An outdoor oil-filled transformer of 1,462 kg stands on two skids. Each skid is a pair of these parts, joined by two feet. Heights are from the foundation, lengths from the tank's middle.
- Carries the tank's floor plate at height 100, over at least the middle 410 of its length
- Lies flat on the foundation
- Feet 106 wide fill the space between the pair. They butt against an upright face of each part from 284 to 354, at both ends
- On the inner part of each pair, a 6 mm gusset stands on top from 235 to 259, at both ends. Its middle plane is 12 behind the face that takes the feet
- Room: 880 long, under the cooling fins
- Load: 7.2 kN down, if uneven ground leaves only two parts bearing
- Rain and standing water; 2,400 a year

The part must hold the floor 100 up, offer the feet a flat upright face and give a gusset something to stand on. A channel on edge does all three. It is cut from 4 mm S235 and bent twice, with an inside radius of 4.

The back of the web takes the feet. The flanges point away from them, 30 wide: the upper one is welded to the floor and the lower one spreads the load on the foundation. A gusset 12 behind the web's back stands well within those 30.

The thickness has to stand bending more than compression. Over the 410 under the floor, the web is pressed with 7,200 / (410 x 4) = 4 MPa. But the load comes and goes through the flanges, to one side of the web. Taken at the middle of their flats, 17 from the web's middle, it adds 7,200 x 17 / (410 x 4² / 6) = 112 MPa of bending. That makes 116 MPa, half the 235 at which S235 yields, so 4 mm is enough. At 800 long, the channel runs 46 past each foot and stays inside the fins' outline at both ends.

All four are alike and differ only in which way they are turned, so one blank and one bending set-up serve 2,400 a year.

CAD program (CadQuery, mm):

```python
"""Runner. A channel on edge; the back of its web is x = 0."""

import cadquery as cq

SKID_H, RUNNER_W, RUNNER_T = 100, 30, 4
RUNNER_L = 800

# The inside radius at each bend is the thickness, the outside radius twice that
channel = (
    cq.Workplane("XY")
    .box(RUNNER_W, RUNNER_L, SKID_H, centered=(False, True, False))
    .edges("|Y and <X")
    .fillet(2 * RUNNER_T)
)
inside = (
    cq.Workplane("XY", origin=(RUNNER_T, 0, RUNNER_T))
    .box(RUNNER_W - RUNNER_T, RUNNER_L, SKID_H - 2 * RUNNER_T, centered=(False, True, False))
    .edges("|Y and <X")
    .fillet(RUNNER_T)
)

result = channel.cut(inside)
```
